Wanted: the tray under the robot's right boot, 600 a year. Datum is the floor under the robot's centre; x runs out to the right, y back, z up, in mm.

- Steel base plate: underside at z = 30, M4 threads at (115, -100) and (115, 25). A bridge 96 wide, centred on y = 0, leaves it toward the other foot.
- Boot: lower edge at z = 76, 172 wide about x = 115, y = -187 to 176. Its M4 screws rise at (72, -128) and (106, -140).
- Battery, 76 x 64, drops out at (115, 105). Its hatch screws, M5, at (68, 91) and (162, 91), carry it to the plate.
- Wheel, 152 x 38: axle at z = 76 from (0, 12), 30° forward, wheel centred 230 out. The boot's round arch, radius 88, ends 240 out. A domed cover closes it from 246 out, with its foot at z = 36.
- Cliff sensors, 17.9 x 14 x 13, undersides at z = 29: (100, -164) facing 35° outward of ahead, and (181, 40) facing outward.

Keep shoes and cables from under the tyre. The robot drives ahead, back and sideways.

The tray carries no weight, but many things pass through it, so I mould it in ABS with a 3 mm wall. Its floor lies flat under the base plate, from z = 27 to 30, and four M4 screws and the battery's hatch hold it there.

The battery window is 78 x 66 mm, 1 mm clear all round. The tyre's slot is 128 mm long. At z = 30 the wheel is 2 × √(76² - 46²) = 121 mm long, which leaves 3.5 mm at each end. Before it, behind it and along its inner side, 3 mm ribs reach down to 13 mm above the floor.

The tyre treads on x = 183 to 216 when the robot drives ahead or back. The rear rib spans only x = 206 to 246, which leaves most of the tread open from behind, so the inner rib covers x = 140 to 208.

The front rib stands square to the wheel and spans x = 139 to 180, so it misses the tread: straight ahead, the toe of a shoe gets in under the wheel's cover. The tray can't close that side, because the wheel comes out there. I therefore ask the cover's designer to bring its foot down from 36 to 13 mm above the floor. Until that is done, a shoe can still get under the tyre. The cover is spread at its foot to come off, and a lower foot makes it stiffer, so its snap must be tried again. The front and rear ribs end 1 mm short of the cover.

A cable slips through a 13 mm gap. A rubber strip, 2 mm thick and 22 mm high, is therefore glued to the outer face of each rib and reaches down to 3 mm above the floor; the cover needs the same strip. A cable that is thinner than 3 mm, or held down, still gets under. The strip hangs 10 mm below its rib. On the inner side the tyre is 11.6 mm from the rib's outer face, so a strip that folds under the rib stays 1.6 mm clear of it.

The rim carries a tongue 2.5 mm high for the boot. Two ribs in the heel stand 9 mm above the joint and lead the boot onto it. Notches take the sensors and the plate's bridge. The sides widen from 146 to 172 mm on the way up, which is also their draft.

CAD program (CadQuery, mm):

```python
"""Right sole. Here x runs out to the robot's left: the sole is drawn for the left foot and then mirrored, so it lies at negative x. y and z are the brief's."""

import math
import cadquery as cq

WHEEL_D = 152
BASE_Y = 12
WHEEL_TOE = 30
AXLE_Z = WHEEL_D / 2
LEG_X = 115
WALL = 3
SEAM = 0.15
GLUE_GAP = 0.1
LEAST_DRAFT = 0.6
LIP_H, LIP_PLAY, LIP_LAND, LIP_BACK = 2.5, 0.15, 0.45, 0.96  # a tongue on one half bottoms in a rebate of the other; it lies between these shares of the wall
BOOT = [(72, 86, 187, 176, 3.3, 2.3), (105, 85, 181, 175, 3.25, 2.3), (135, 84, 166, 173, 3.05, 2.3), (175, 82, 141, 169, 2.8, 2.3), (215, 80, 124.5, 163, 2.6, 2.3),
        (250, 78, 114.5, 157, 2.5, 2.3), (290, 76, 106, 148, 2.5, 2.3), (305, 74, 103, 143, 2.5, 2.3)]
TOE_IN = (20, 18, 13, 5, 0, 0, 0, 0)  # the toe's tip turns inward, row by row
SOLE = [(27, 73, 172, 165, 3.3, 2.3), (48, 78, 177, 169, 3.3, 2.3), (66, 84, 184, 174, 3.3, 2.3), (80, 86, 187, 176, 3.3, 2.3)]
ARCH_R = 88
ARCH_END = 240
ARCH_BLEND = 15
CLEAR = {2: 2.4, 3: 3.4, 4: 4.5, 5: 5.5, 6: 6.6, 8: 9}  # ISO 273, medium
PLATE_Z = 30
HUB_FROM = 208
BATTERY_AT = (LEG_X, 105)
BATTERY = (76, 64, 160)
BATTERY_R = 12
HATCH_Z = PLATE_Z - WALL
HATCH_SCREW = (47, -14)
TONGUE_Y = 112
TOE_POSTS = [(72, -128), (106, -140)]
SOLE_SCREWS = [(LEG_X, -100), (LEG_X, 25)]
TOE_CLIFF, CLIFF_TURN = (100, -164), 35  # each toe's cliff sensor is turned outward, onto the track of its wheel
CLIFF = (17.9, 14, 13)
SIDE_CLIFF = (181, 40)
UPRIGHT = cq.Plane(origin=(LEG_X, 0, 0), xDir=(0, 0, 1), normal=(0, -1, 0))  # lofts along z
FAR = 600


def tan(angle):
    return math.tan(math.radians(angle))


def section(x, y0, y1, z0, z1, n0, n1, sag0, sag1, slope):
    """The outline across X at x: y0 to y1 wide, z0 to z1 high. n: 2 an ellipse, 5 nearly square; sag shifts that half's crown along Y; slope is the draft."""
    y, half, edges = (y0 + y1) / 2, (y1 - y0) / 2, []
    for high, power, sag in ((z1, n1, sag1), (z0, n0, sag0)):
        lean = min(slope * abs(high), 0.6 * half)
        turns = [k * math.pi / 400 for k in range(401)]
        rise = [abs(math.sin(t)) ** (2 / power) if 0 < k < 400 else 0 for k, t in enumerate(turns)]
        fine = [(x, y - sag * r ** 3 + (half - lean * r) * math.copysign(abs(math.cos(t)) ** (2 / power), math.cos(t)), high * r) for t, r in zip(turns, rise)]
        run = [0]
        for a, b in zip(fine, fine[1:]):
            run.append(run[-1] + math.dist(a, b))
        points, i = [fine[0]], 0
        for k in range(1, 16):
            s = run[-1] * k / 16
            while run[i + 1] <= s:
                i += 1
            points.append([a + (b - a) * (s - run[i]) / (run[i + 1] - run[i]) for a, b in zip(fine[i], fine[i + 1])])
        points.append(fine[-1])
        ways = [cq.Vector(0, 0, math.copysign(run[-1] / 16, way * high)) for way in (1, -1)]
        edges.append(cq.Edge.makeSpline([cq.Vector(*p) for p in points], tangents=ways, parameters=list(range(17)), scale=False))
    return cq.Wire.assembleEdges(edges)


def even(rows, count):
    """Rows at even steps, on curves that pass through the given ones and never overshoot them."""
    steps = [math.hypot(b[0] - a[0], max(abs(v - u) for u, v in zip(a[1:5], b[1:5]))) for a, b in zip(rows, rows[1:])]
    rates = [[(v - u) / h for u, v in zip(a, b)] for a, b, h in zip(rows, rows[1:], steps)]
    slopes = [rates[0], *([2 * p * q / (p + q) if p * q > 0 else 0 for p, q in zip(a, b)] for a, b in zip(rates, rates[1:])), rates[-1]]
    out = []
    for i in range(count):
        s, k = i * sum(steps) / (count - 1), 0
        while k < len(steps) - 1 and s > steps[k]:
            s, k = s - steps[k], k + 1
        t, h = s / steps[k], steps[k]
        out.append([(1 + 2 * t) * (1 - t) ** 2 * a + t * (1 - t) ** 2 * h * p + t * t * (3 - 2 * t) * b + t * t * (t - 1) * h * q for a, b, p, q in zip(rows[k], rows[k + 1], slopes[k], slopes[k + 1])])
    return out


def body(rows, depth, count, draft=1.5):
    """A smooth solid through rows (x, y0, y1, z0, z1, n0, n1, sag0, sag1) that lies depth under the skin (over it, if negative)."""
    def slopes(rows, k):
        a, b = rows[max(k - 1, 0)], rows[min(k + 1, len(rows) - 1)]
        return [math.hypot(1, (v - u) / (b[0] - a[0])) for u, v in zip(a[1:5], b[1:5])]

    rows = [[r[0], *(v + way * depth * s for v, way, s in zip(r[1:5], (1, -1, 1, -1), slopes(rows, k))), *r[5:]] for k, r in enumerate(rows)]
    rows[0][0] -= 0.2 * depth
    rows[-1][0] += 0.2 * depth
    rows = even(rows, count)
    wires = [section(*r, tan(draft) * min(max(slopes(rows, k)[:2]), 4)).moved(cq.Location(UPRIGHT)) for k, r in enumerate(rows)]
    return cq.Workplane(obj=cq.Solid.makeLoft(wires))


def centred(rows, toe_in):
    return [(x, -half, half, -rear, front, n_rear, n_front, 0, -toe) for (x, half, front, rear, n_front, n_rear), toe in zip(rows, toe_in)]


def boot(depth=0):
    return body(centred(BOOT, TOE_IN), depth, count=22)


def sole(depth=0):
    rows = centred(SOLE, TOE_IN[:1] * len(SOLE))
    rows[0] = (rows[0][0] + 1.2 * depth, *rows[0][1:])
    return body(rows, depth, count=6)


def slab(low, high):
    """All that lies between two heights."""
    return cq.Workplane("XY", origin=(0, 0, low)).rect(4 * FAR, 4 * FAR).extrude(high - low)


TOE = math.radians(WHEEL_TOE)
AXLE = cq.Plane(origin=(0, BASE_Y, AXLE_Z), xDir=(math.sin(TOE), math.cos(TOE), 0), normal=(math.cos(TOE), -math.sin(TOE), 0))  # z runs out along the left axle, y is up
ALONG_AXLE = cq.Plane(origin=AXLE.origin, xDir=AXLE.yDir, normal=AXLE.xDir)  # x is up, y runs out along the left axle


def arch(depth=0):
    """The wheel arch along the left axle; it flares into the boot."""
    r, end = ARCH_R - depth, ARCH_END + 0.2 * depth
    points = [(r, end), (r + 1.5, ARCH_END - 25), (r + 5, ARCH_END - 50), (r + 6, ARCH_END - 80)]
    return (
        cq.Workplane(ALONG_AXLE)
        .moveTo(*points[0])
        .spline(points[1:], includeCurrent=True)
        .lineTo(0, ARCH_END - 80)
        .lineTo(0, end)
        .close()
        .revolve(360, (0, 0), (0, 1))
    )


def lip():
    """The tongue that stands on the sole's rim."""
    def inside(depth):
        sheet = cq.Face.makePlane(4 * FAR, 4 * FAR, (0, 0, AXLE_Z), (0, 0, 1))
        outline = sheet.intersect(sole(depth).val()).Faces()[0]
        return cq.Workplane(obj=cq.Solid.extrudeLinear(outline, cq.Vector(0, 0, LIP_H + 0.5))).translate((0, 0, -0.5))

    return inside(LIP_LAND * WALL + LIP_PLAY).cut(inside(LIP_BACK * WALL))


def arched_sole(depth=0):
    """A skin that runs into the wheel arch in a blend."""
    skin = sole(depth)
    low, high = skin.vertices("<Z").val().Z, skin.vertices(">Z").val().Z
    part = arch(depth).intersect(slab(low, high))
    shells = [shape.shells().val() for shape in (skin, part)]

    def meets_both(edge):
        middle = cq.Vertex.makeVertex(*edge.positionAt(0.5).toTuple())
        return all(middle.distance(shell) < 0.01 for shell in shells)

    return skin.union(part).edges().filter(lambda e: e.BoundingBox().zlen > 0.1 and meets_both(e)).fillet(ARCH_BLEND)


def bridge_notch():
    return (
        cq.Workplane("YZ", origin=(10, 0, 0))
        .polyline([(-49, PLATE_Z), (49, PLATE_Z), (50, AXLE_Z + 9), (-50, AXLE_Z + 9)])
        .close()
        .extrude(52)
    )


CLIFF_Z = 28.95
CLIFFS = [cq.Location((*TOE_CLIFF, CLIFF_Z), (0, 0, 1), CLIFF_TURN), cq.Location((*SIDE_CLIFF, CLIFF_Z), (0, 0, 1), 90)]  # each looks along its own -y


def cliff_notch(where):
    half = CLIFF[0] / 2 + GLUE_GAP / 2
    notch = cq.Workplane("XY", origin=(-half, -35, -19)).box(2 * half, 35 + CLIFF[1] / 2 + 1, 19 + CLIFF[2] + GLUE_GAP / 2, centered=False)
    return cq.Workplane(obj=notch.val().moved(where))


TYRE_SLOT = WHEEL_D / 2 - 12


def tyre_slot():
    return (
        cq.Workplane(AXLE)
        .workplane(offset=HUB_FROM - 1)
        .moveTo(0, (-AXLE_Z - 40) / 2)
        .rect(2 * TYRE_SLOT, AXLE_Z - 40)
        .extrude(ARCH_END + 5 - (HUB_FROM - 1))
    )


HATCH_HOLES = [(BATTERY_AT[0] + way * HATCH_SCREW[0], BATTERY_AT[1] + HATCH_SCREW[1]) for way in (-1, 1)]


def battery_window():
    return (
        cq.Workplane("XY", origin=(*BATTERY_AT, HATCH_Z - 1))
        .rect(BATTERY[0] + 2, BATTERY[1] + 2)
        .extrude(WALL + 2)
        .edges("|Z")
        .fillet(BATTERY_R + 1)
    )


def tongues():
    """Two ribs rise from the sole into the boot's heel, and lead it onto the lip."""
    ribs = (
        cq.Workplane("XY", origin=(LEG_X, TONGUE_Y, PLATE_Z - 1))
        .pushPoints([(-67, 0), (67, 0)])
        .rect(50, 2.2)
        .extrude(56, taper=LEAST_DRAFT)
    )
    lower = ribs.intersect(sole(WALL / 2)).cut(slab(AXLE_Z - SEAM, FAR))
    return lower.union(ribs.intersect(boot(WALL + 0.3)))


def make_left_sole():
    slot, guard, inner = TYRE_SLOT, 13, HUB_FROM - 9  # a rubber strip on each guard reaches 10 lower; folded under the inner one, it stays off the tyre
    tray = arched_sole().cut(arched_sole(WALL))
    tray = tray.cut(slab(AXLE_Z - SEAM, FAR)).cut(bridge_notch())
    for where in CLIFFS:
        tray = tray.cut(cliff_notch(where))
    tray = tray.cut(tyre_slot()).cut(battery_window())
    tray = tray.union(tongues())
    tray = tray.union(lip().cut(arch(-12)).cut(bridge_notch()))

    # guards before and behind the tyre, out to its cover
    for x in (-slot - 4, slot + 1):
        tray = tray.union(
            cq.Workplane(AXLE)
            .workplane(offset=inner + 1)
            .polyline([(x + 3, -48), (x, -48), (x + 0.4, guard - AXLE_Z), (x + 2.6, guard - AXLE_Z)])
            .close()
            .extrude(ARCH_END + 5 - (inner + 1))
        )

    # guard along its inner side
    tray = tray.union(
        cq.Workplane(ALONG_AXLE)
        .polyline([(-48, inner), (-48, inner + 3), (guard - AXLE_Z, inner + 2.6), (guard - AXLE_Z, inner + 0.4)])
        .close()
        .extrude(slot + 2, both=True)
    )

    return (
        tray.copyWorkplane(cq.Workplane("XY", origin=(0, 0, PLATE_Z)))
        .pushPoints(TOE_POSTS + SOLE_SCREWS)
        .hole(CLEAR[4], WALL + 1)
        .pushPoints(HATCH_HOLES)
        .hole(CLEAR[5], WALL + 1)
    )


result = make_left_sole().mirror("YZ")
```
